Warm propane runs through a thin copper loop round a freezer's door opening and must then go back into the condenser. Design the line between the two.

Datum: the condenser tube's mouth, with x to the right, y to the back and z up, in mm.
- The mouth faces right, with a bore of 8.2; the line enters it by 8.
- The loop's tube, 6 outside, ends at (50, 80, 84) and points right. The joint there overlaps by 8.
- A hot gas line, 8 thick, runs from front to back at x = 35, z = 60.
- Another line, 8 thick, runs from front to back at x = 100, z = 30, and turns up at y = 114.
- Lines must stay 10 apart, so that they can't rub.
- It carries 20 bar at up to 60 °C, and both ends are brazed.
- 2,000 a year.

Both ends point right, so the line leaves the condenser to the right, turns back, climbs, and comes in to the loop from the right. The climb has to pass between the two neighbours. At x = 80 it clears the hot gas line by 37 mm and the other by 12 mm.

The tube is copper, 8 mm outside, which fits the condenser's 8.2 mm bore. Its wall is 0.9 mm, and that leaves a bore of 6.2 mm. The loop's 6 mm tube slides straight into it, so the joint needs no reducer. At 20 bar the wall sees 2 × 8 / (2 × 0.9) = 9 MPa.

Three bends of 16 mm radius, twice the diameter, are made on a CNC bender. At least 48 mm of straight tube lies between one bend and the next, for the clamp.

CAD program (FreeCAD, mm):

```python
"""Frame return. The condenser tube's mouth, the brief's datum, is at (75, 30, 268) here."""

import math

import FreeCAD as App
import Part
from FreeCAD import Vector

COIL_Y = 30
COIL_Z = 253
TUBE_PITCH = 30
TUBE_Z, MOUTH_X = [COIL_Z + TUBE_PITCH * (4.5 - k) for k in range(10)], 75
SOCKET = 8
JOINT_Z = 352
FOOT = 50
LOOP_ENDS = [(40, 144), (75, 110)]

x, y = LOOP_ENDS[1]
z, out = TUBE_Z[4], 155
FRAME_RETURN = (8, 0.9, 16, [
    Vector(MOUTH_X - SOCKET, COIL_Y, z),
    Vector(out, COIL_Y, z),
    Vector(out, y, z),
    Vector(out, y, JOINT_Z),
    Vector(x + FOOT - SOCKET, y, JOINT_Z),
])


def pipe(d, wall, radius, corners):
    # Straight runs joined by quarter bends; every corner is square
    edges = []
    start = corners[0]
    for before, corner, after in zip(corners, corners[1:], corners[2:]):
        u = (before - corner).normalize()
        v = (after - corner).normalize()
        bend_start = corner + u * radius
        bend_mid = corner + (u + v) * (radius * (1 - math.sqrt(0.5)))
        bend_end = corner + v * radius
        edges.append(Part.LineSegment(start, bend_start).toShape())
        edges.append(Part.Arc(bend_start, bend_mid, bend_end).toShape())
        start = bend_end
    edges.append(Part.LineSegment(start, corners[-1]).toShape())
    path = Part.Wire(edges)

    def sweep(r):
        circle = Part.Circle(corners[0], corners[1] - corners[0], r)
        return path.makePipeShell([Part.Wire(circle.toShape())], True, False)

    return sweep(d / 2).cut(sweep(d / 2 - wall))


result = pipe(*FRAME_RETURN)
Part.show(result)
```
